This housing joins the elbow reducer of a 150 kg robot arm to its rolling forearm; 1,500 a year, in wood dust. In mm from the point on the forearm's axis above the elbow (x forward, y left, z up), the elbow axis lies across at z −200, with its reducer seated at y −135 (270 register, 24 M12 on 296) and its 180-square motor at y 0 (130 pilot, four M12 on 200), while the forearm's taper bearings, 210 and 190 outside, back on x 190 and −85 behind a 220 seal. A 140-square motor (110 pilot, four M8 on 165) at x −115, y 207, z −26 drives oil-bathed gears behind x −143, on shafts at y, z (147, −31) and (198, 58) in 62 and 47 bearings; elbow torque peaks at 11 kN m, and a 64 buffer 200 from the elbow axis, at y −194 to −161 on a pin that bends under up to 120 kN in a run-in, must be stopped just past −20° and 90° above forward.

Two barrels at right angles, two motor seats and a gear room must stay true to each other under 11 kN m, so they are one hollow casting. Ductile iron bears the stop's blows, and sand cores form the rooms.

- The forearm's bearing shoulders stand 275 mm apart, facing outward, so both rings go in from the ends.
- The gear room opens to the rear. A 24 mm land round it takes a cover on 14 M8 screws and two dowels.
- The motor seats are sunk into the outside, each on a wall that also closes an oil room.
- Two webbed lugs at −3° and 73° meet the buffer about 2° past each end of travel. At peak torque they take 11 / 0.2 = 55 kN, and in a run-in up to 120 kN, as the buffer's pin bends.
- Machined faces have 4 mm of stock, and the large register and bearing bores are cast in 8 mm undersize.
- Cast lugs hold the piece down while it is machined.

The part in FreeCAD (millimetres):

```python
"""Elbow housing."""

import math
import FreeCAD as App
import Part
from FreeCAD import Vector

ELBOW_RISE = 200
STOCK = 4  # machining stock on castings
PRESS = 0.02  # interference of a small press fit; large ones have twice that
LEAD, BREAK = 1, 0.5  # lead-in chamfer; chamfer of a cut edge that a hand meets
PITCH = {6: 1, 8: 1.25, 10: 1.5, 12: 1.75, 18: 1.5}
OIL_PLUG = 18
TAP_DRILL = {6: 5, 8: 6.8, 10: 8.5, 12: 10.2, 18: 16.5}
CENTRE = [(0, 0)]


def point(axis, at, level):
    return Vector(*{"X": (level, *at), "Y": (at[0], level, at[1]), "Z": (*at, level)}[axis])


def seat(axis, at, level, way=1, spin=0):
    """A place whose z points along the axis (way 1) or against it (way -1)."""
    x, z = point(axis, (1, 0), 0), point(axis, (0, 0), way)
    turn = App.Rotation(x, z.cross(x), z, "ZXY") * App.Rotation(Vector(0, 0, 1), spin)
    return App.Placement(point(axis, at, level), turn)


def across(axis, level):
    return seat(axis, (0, 0), level, -1 if axis == "Y" else 1)


def placed(shape, place):
    return shape.transformed(place.toMatrix())


def polar(radius, angle, about=(0, 0)):
    return about[0] + radius * math.cos(math.radians(angle)), about[1] + radius * math.sin(math.radians(angle))


def ring(circle, count, first=0, about=(0, 0)):
    return [polar(circle / 2, first + 360 * k / count, about) for k in range(count)]


def oblong(u0, u1, v0, v1, r):
    return [(u1 - r, v0 + r, r), (u1 - r, v1 - r, r), (u0 + r, v1 - r, r), (u0 + r, v0 + r, r)]


def square(side, r, about=(0, 0)):
    return oblong(about[0] - side / 2, about[0] + side / 2, about[1] - side / 2, about[1] + side / 2, r)


def grown(circles, by):
    return [(u, v, r + by) for u, v, r in circles]


def belt_arcs(circles):
    """Start, middle and end of each arc of a belt laid anticlockwise round circles (u, v, radius)."""
    leaves = [math.degrees(math.atan2(b[1] - a[1], b[0] - a[0]) - math.acos((a[2] - b[2]) / math.dist(a[:2], b[:2])))
              for a, b in zip(circles, circles[1:] + circles[:1])]
    return [[Vector(*polar(c[2], leaves[k - 1] + share * ((leaves[k] - leaves[k - 1]) % 360), c), 0) for share in (0, 0.5, 1)]
            for k, c in enumerate(circles)]


def loop(bends):
    """Edges of a closed line through bends, each a sharp corner [point] or an arc [start, middle, end]."""
    edges = []
    for bend, following in zip(bends, bends[1:] + bends[:1]):
        if len(bend) == 3:
            edges.append(Part.Arc(*bend).toShape())
        edges.append(Part.makeLine(bend[-1], following[0]))
    return edges


def belt(circles):
    """The face inside that belt."""
    return Part.Face(Part.Wire(loop(belt_arcs(circles))))


def spaced(circles, count, first=0.0):
    """Places at even steps along a belt, from where it crosses the +u axis on a straight stretch."""
    edges = loop(belt_arcs(circles))
    total = sum(e.Length for e in edges)
    axis = Part.makeLine(Vector(0, 0, 0), Vector(2000, 0, 0))
    crossed = min(range(len(edges)), key=lambda k: edges[k].distToShape(axis)[0])
    crossing = edges[crossed].distToShape(axis)[1][0][0]
    start = sum(e.Length for e in edges[:crossed]) + (crossing - edges[crossed].valueAt(edges[crossed].FirstParameter)).Length
    places = []
    for k in range(count):
        run = (start + total * (k + first) / count) % total
        for edge in edges:
            if run <= edge.Length:
                p = edge.valueAt(edge.getParameterByLength(run))
                places.append((round(p.x, 1), round(p.y, 1)))
                break
            run -= edge.Length
    return places


def contour(corners):
    """A face through corners (u, v) or (u, v, fillet radius)."""
    bends = []
    for before, corner, after in zip(corners[-1:] + corners[:-1], corners, corners[1:] + corners[:1]):
        p = Vector(corner[0], corner[1], 0)
        if len(corner) == 2:
            bends.append([p])
            continue
        r = corner[2]
        a = (Vector(before[0], before[1], 0) - p).normalize()
        b = (Vector(after[0], after[1], 0) - p).normalize()
        half = a.getAngle(b) / 2
        inward = (a + b).normalize()
        bends.append([p + a * (r / math.tan(half)), p + inward * (r / math.sin(half) - r), p + b * (r / math.tan(half))])
    return Part.Face(Part.Wire(loop(bends)))


def slab(axis, face, start, end):
    return placed(face, across(axis, start)).extrude(point(axis, (0, 0), end - start))


def rod(axis, d, start, end, at=(0, 0)):
    return placed(Part.makeCylinder(d / 2, abs(end - start)), seat(axis, at, min(start, end)))


def spun(profile):
    """Revolves corners (radius, level) about Z."""
    upright = contour(profile).rotated(Vector(0, 0, 0), Vector(1, 0, 0), 90)
    return upright.revolve(Vector(0, 0, 0), Vector(0, 0, 1), 360)


def turned(axis, profile, at=(0, 0), seam=0):
    """Revolves corners (radius, level) about an axis."""
    return placed(spun(profile), seat(axis, at, 0, spin=seam))


def lofted(axis, rows, ruled=False):
    """Lofts through rows (level, circles of a belt)."""
    wires = [placed(belt(circles), across(axis, level)).OuterWire for level, circles in rows]
    return Part.makeLoft(wires, True, ruled, False, 8)


def way_of(start, end):
    return 1 if start > end else -1


def core(axis, places, d, start, end):
    """Large bores are cast in, with stock on wall and floor."""
    way = way_of(start, end)
    return [rod(axis, d - 2 * STOCK, start + way * (STOCK + 1), end + way * STOCK, at) for at in places]


def cutters(axis, places, level, way, side):
    """Turned tools that enter at a level; side: corners (radius, height) from the mouth to the tip."""
    tool = spun([(0, 0.5), *side])
    return [placed(tool, seat(axis, at, level, way)) for at in places]


def flat(axis, outline, start, end):
    return [slab(axis, belt(outline), start + way_of(start, end), end)]


def bore(axis, places, d, start, end, fit=False):
    r, depth = d / 2, abs(end - start)
    side = [(r + LEAD + 0.5, 0.5), (r, -LEAD)] if fit else [(r, 0.5)]
    return cutters(axis, places, start, way_of(start, end), side + [(r, -depth), (0, -depth)])


def drilled(d, depth, kind):
    """Diameter and full depth of the drill for a hole."""
    if kind == "tap":
        return TAP_DRILL[d], depth + 2 * PITCH[d]
    return (d - 0.15, depth + 1) if kind == "ream" else (d, depth)


def holes(axis, places, d, start, end, kind="drill"):  # or "tap", "ream"
    r, depth = d / 2, abs(end - start)
    drill, deep = drilled(d, depth, kind)
    side = [(r, 0.5), (r, -depth), (drill / 2, -depth), (drill / 2, -deep)] if kind == "tap" else [(r, 0.5), (r, -deep)]
    side += [(0, -deep - drill / 2 * math.tan(math.radians(20)))]
    return cutters(axis, places, start, way_of(start, end), side)


def broken_edge(axis, outline, level, way):
    """The ring that a bevel round a face takes off."""
    above, below = level + way * BREAK, level - way * 2 * BREAK
    ring_blank = slab(axis, belt(grown(outline, 2 * BREAK)), above, below)
    return [ring_blank.cut(lofted(axis, [(above, grown(outline, -2 * BREAK)), (below, grown(outline, BREAK))], True))]


def broken_rim(axis, d, level, way):
    r = d / 2
    return cutters(axis, CENTRE, level, way, [(r + 2 * BREAK, 0.5), (r + 2 * BREAK, -3 * BREAK), (r - BREAK - 0.2, 0.2), (0, 0.2)])


# Motors: side, pilot, circle, screw
MAIN_MOTOR = (180, 130, 200, 12)
ROLL_MOTOR = (140, 110, 165, 8)
REDUCER_3_CASE, REDUCER_3_SEAT, REDUCER_3_MOTOR = 270, 100, 235
REDUCER_3_HOLES = ring(296, 24, 7.5)
# Gears: module, teeth
MOTOR_PINION, FIRST_WHEEL = (1.5, 15), (1.5, 97)
SECOND_PINION, SECOND_WHEEL = (2, 17), (2, 86)
THIRD_PINION = (3, 16)
ROLL_WHEEL = (3, 84)
GEAR_WALL = 28
# Roller bearings: outside, width, proud of its seat's face
THIRD_ROLLER, SECOND_ROLLER = (62, 16, 1.5), (47, 14, 2)  # NJ 206, NJ 204
SHAFT_FLOAT = 0.4


def centres(a, b):
    return a[0] * (a[1] + b[1]) / 2


def shaft_places(wheel, angles):
    """Third shaft, second shaft and motor of a spur train, from the output axis."""
    third = polar(centres(wheel, THIRD_PINION), angles[0])
    second = polar(centres(SECOND_WHEEL, SECOND_PINION), angles[1], third)
    return third, second, polar(centres(FIRST_WHEEL, MOTOR_PINION), angles[2], second)


ROLL_ANGLES = (-12, 60, -84)
ROLL_SHAFTS = shaft_places(ROLL_WHEEL, ROLL_ANGLES)


def motor_room(motor, at=(0, 0)):
    return square(motor[0] + (8 if motor is MAIN_MOTOR else 16), 32, at)


def motor_seat(motor, axis, at, level, way, passage, wall):
    side, pilot, circle, screw = motor
    return [*flat(axis, motor_room(motor, at), level + way * STOCK, level),
            *bore(axis, [at], pilot, level, level - way * 5, True),
            *bore(axis, [at], passage, level - way * 5, level - way * (wall + 2)),  # pinion passage
            *holes(axis, ring(circle, 4, 45, at), screw, level, level - way * (1.5 * screw + 2), "tap")]


def bearing_seats(axis, shafts, level, way, press):
    """The blind seats of a spur train's two shafts, each with a relief under inner ring and cage."""
    cuts = []
    for at, (outside, width, proud) in zip(shafts, (THIRD_ROLLER, SECOND_ROLLER)):
        depth = width - proud + SHAFT_FLOAT / 2
        cuts += bore(axis, [at], outside - press, level, level - way * depth, True)
        cuts += bore(axis, [at], outside - 7, level - way * depth, level - way * (depth + 2.5))
    return cuts


def tooling_holes(axis, places, start, end):
    """They hold a casting down while it is machined."""
    return holes(axis, places, 6.6, start, end)


def zero_mark(axis, at, level, way=1):
    """One of a pair of reamed holes on the two sides of a joint; at the axis's zero they stand in line and take the calibration gauge."""
    return holes(axis, [at], 6, level, level - way * 7, "ream")


BLOCK_LENGTH, BLOCK_SPACING = 59, 40
BLOCK_WIDTH = 30


def block_outline(run_on=0):
    return oblong(-BLOCK_WIDTH / 2, BLOCK_WIDTH / 2 + run_on, -BLOCK_LENGTH / 2, BLOCK_LENGTH / 2, 3)


def clamp_threads(place):
    return [placed(tool, place) for tool in holes("Z", ring(BLOCK_SPACING, 2, 90), 6, 0, -14, "tap")]


def clamp_pad(place, depth, run_on=0):
    """The cast pad under a clamp."""
    return placed(slab("Z", belt(grown(block_outline(run_on), 3)), 0, -depth), place)


ELBOW_FACE = -235
ELBOW_DAMPER_RADIUS = 200
AXIS_3 = (0, -ELBOW_RISE)
ELBOW_SEAT, MOTOR_3_SEAT = ELBOW_FACE + REDUCER_3_SEAT, ELBOW_FACE + REDUCER_3_MOTOR
NOSE = 250
MOTOR_4_SEAT = -115
CASE_JOINT = -190
ROLL_FLOOR = MOTOR_4_SEAT - GEAR_WALL
GEAR_CASE = [(0, 0, 160), (*ROLL_SHAFTS[0], 119), (244, -62, 54), (*ROLL_SHAFTS[1], 101), (22, 42, 136)]
CASE_RIM, NOSE_RIM = 24, 256
CASE_SCREWS, CASE_DOWELS = spaced(grown(GEAR_CASE, -13), 14, 0.5), spaced(grown(GEAR_CASE, -13), 14)[1::6][:2]
FRONT_BEARING, REAR_BEARING = 190, -85  # the outer rings' backs
FRONT_SHOULDER, REAR_SHOULDER = 197, 179  # the bores behind them, which clear the roller cages
MARK_SCREWS, MARK_SEAT = [(205, -30), (205, 30)], 138
CLAMP_SEAT = seat("Y", polar(195, 216, AXIS_3), -30, 1, -36) * App.Placement(Vector(0, 0, 0), App.Rotation(Vector(0, 1, 0), -20))
EQUIPMENT_FIXINGS, SPINE_RIB = [(150, y) for y in (-68, -24, 24, 68)], 45
TOOLING_LUGS, CASE_LUGS = (-22, 235), [((40, -172), (34, -130)), ((225, -145), (205, -100))]  # angles; eyes and roots
STOP_LUGS = (-3, 1, 140, 46), (73, -1, 185, 26)  # of axis 3: the angle of the nose, the way that the tail runs, and the place and radius of the root
CAST_BORES = [
    ("X", CENTRE, 190 - 2 * PRESS, ROLL_FLOOR, REAR_BEARING),  # rear bearing seat
    ("X", CENTRE, 220, NOSE, NOSE - 17),  # seal seat
    ("X", CENTRE, 210 - 2 * PRESS, NOSE - 17, FRONT_BEARING),  # front bearing seat
    ("Y", [AXIS_3], REDUCER_3_CASE, ELBOW_SEAT, ELBOW_SEAT + 22)]  # reducer 3 register


def elbow_cuts():
    cuts = [
        # cover face
        *flat("X", grown(GEAR_CASE, 4), CASE_JOINT - STOCK, CASE_JOINT),
        *broken_edge("X", GEAR_CASE, CASE_JOINT, -1),
        *bearing_seats("X", ROLL_SHAFTS, ROLL_FLOOR, -1, PRESS),
        # cover screws and dowels
        *holes("X", CASE_SCREWS, 8, CASE_JOINT, CASE_JOINT + 18, "tap"),
        *holes("X", CASE_DOWELS, 8, CASE_JOINT, CASE_JOINT + 12, "ream"),
        # nose
        *bore("X", CENTRE, 272, NOSE + STOCK, NOSE),
        *broken_rim("X", NOSE_RIM, NOSE, 1),
        *motor_seat(ROLL_MOTOR, "X", ROLL_SHAFTS[2], MOTOR_4_SEAT, 1, 40, GEAR_WALL),
        # reducer 3 seat and screws
        *bore("Y", [AXIS_3], 344, ELBOW_SEAT - STOCK - 8, ELBOW_SEAT),
        *holes("Y", [(u, v - ELBOW_RISE) for u, v in REDUCER_3_HOLES], 12, ELBOW_SEAT, ELBOW_SEAT + 26, "tap"),
        *motor_seat(MAIN_MOTOR, "Y", AXIS_3, MOTOR_3_SEAT, 1, 70, 30),
        # mark screws and equipment fixings
        *holes("Z", MARK_SCREWS, 8, MARK_SEAT, MARK_SEAT - 16, "tap"),
        *holes("Z", EQUIPMENT_FIXINGS, 10, MARK_SEAT, MARK_SEAT - 16, "tap"),
        *zero_mark("X", (ELBOW_SEAT + 12, AXIS_3[1]), -169, -1),
        *zero_mark("Y", (NOSE - 12, 0), -129, -1),
        # oil plug
        *holes("Z", [(0, -70)], OIL_PLUG, -ELBOW_RISE - 168, -ELBOW_RISE - 132, "tap"),
        *tooling_holes("X", [(y + side, z) for (y, z), _ in CASE_LUGS for side in (6, -6)], -180, -158),
        *tooling_holes("Y", [polar(188, a + side, AXIS_3) for a in TOOLING_LUGS for side in (2, -2)], -131, -92)]
    for cast_bore in CAST_BORES:
        cuts += bore(*cast_bore, fit=True)
    return cuts


def elbow_housing_casting():
    face = ELBOW_SEAT - STOCK
    solids = [
        turned("X", [(0, -125), (154, -125), (134, -70, 120), (122, 130, 10), (131, 142, 8), (NOSE_RIM / 2, NOSE + STOCK), (0, NOSE + STOCK)], seam=-90),
        lofted("X", [(CASE_JOINT - STOCK, GEAR_CASE), (-128, grown(GEAR_CASE, -1)), (-116, grown(GEAR_CASE, -4)), (MOTOR_4_SEAT + STOCK, grown(GEAR_CASE, -9))], True),
        turned("Y", [(0, face), (168, face), (170, -92, 40), (136, MOTOR_3_SEAT + STOCK, 8), (0, MOTOR_3_SEAT + STOCK)], AXIS_3, -90),
        lofted("Z", [(-285, oblong(40, 112, -85, -20, 24)), (-180, oblong(60, 178, -80, 5, 28)), (-85, oblong(60, 236, -66, 40, 34))])]  # throat under the nose
    for angle, tail, root, spread in STOP_LUGS:
        rows = [(y, [(*polar(ELBOW_DAMPER_RADIUS, a, AXIS_3), r) for a in (angle, angle + tail * length)])
                for y, length, r in ((-190, 7, 19), (-138, 14, 21), (-131, 16, 24), (-96, 16, 24))]
        solids.append(lofted("Y", rows, True))
        solids.append(slab("Y", belt([(*polar(ELBOW_DAMPER_RADIUS - 20, angle + tail * 8, AXIS_3), 40),
                                      (*polar(root - 20, angle + tail * 8, AXIS_3), spread + 20)]), -130, -97))
    for angle in TOOLING_LUGS:
        solids.append(slab("Y", belt([(*polar(188, angle, AXIS_3), 16), (*polar(150, angle, AXIS_3), 24)]), -130, -108))
    for at, root in CASE_LUGS:
        solids.append(slab("X", belt([(*at, 15), (*root, 24)]), -180, -160))
    solids.append(clamp_pad(CLAMP_SEAT, 20, 36))
    solids.append(rod("Z", 36, -ELBOW_RISE - 168, -ELBOW_RISE - 120, (0, -70)))
    solids.append(slab("Z", belt(oblong(184, 226, -50, 50, 10)), 105, MARK_SEAT))
    solids.append(slab("Z", belt([(*EQUIPMENT_FIXINGS[0], 14), (*EQUIPMENT_FIXINGS[-1], 14)]), 92, MARK_SEAT))
    for y in (SPINE_RIB, -SPINE_RIB):
        solids.append(lofted("X", [(x, [(y, 100, 12), (y, z, 7)]) for x, z in ((-130, 143), (EQUIPMENT_FIXINGS[0][0], 126))]))

    housing = solids[0]
    for solid in solids[1:]:
        housing = housing.fuse(solid)
    housing = housing.removeSplitter()

    relief = contour([(-150, 104), (-108, 105, 8), (-116, 133, 8), (-150, 134)])  # round the rear bearing
    relief = relief.rotated(Vector(0, 0, 0), Vector(1, 0, 0), 50)
    hollows = [
        slab("X", belt(grown(motor_room(ROLL_MOTOR, ROLL_SHAFTS[2]), 1)), MOTOR_4_SEAT + STOCK, NOSE + 10),
        slab("Y", belt(grown(motor_room(MAIN_MOTOR, AXIS_3), 1)), MOTOR_3_SEAT + STOCK, 200),
        slab("X", belt(grown(GEAR_CASE, -CASE_RIM)), -200, ROLL_FLOOR),
        turned("X", [(0, -150), (REAR_SHOULDER / 2, -150), (REAR_SHOULDER / 2, 95, 20), (106, 120, 10), (106, 165, 8), (FRONT_SHOULDER / 2, 175), (FRONT_SHOULDER / 2, 260), (0, 260)]),
        lofted("X", [(-76, oblong(-112, 104, -93, 113, 96)), (125, oblong(-107, 104, -93, 105, 96))]),
        lofted("Y", [(-150, square(250, 123, AXIS_3)), (-104, square(248, 122, AXIS_3)), (-88, oblong(-122, 144, -346, -82, 124)), (-29, oblong(-114, 130, -333, -110, 104))], True),
        relief.revolve(Vector(0, 0, 0), Vector(1, 0, 0), 260)]
    for cast_bore in CAST_BORES:
        hollows += core(*cast_bore)
    for hollow in hollows:
        housing = housing.cut(hollow)
    return housing


piece = elbow_housing_casting()
piece = piece.cut(elbow_cuts())
piece = piece.cut(clamp_threads(CLAMP_SEAT))

result = piece.removeSplitter()
Part.show(result)
```
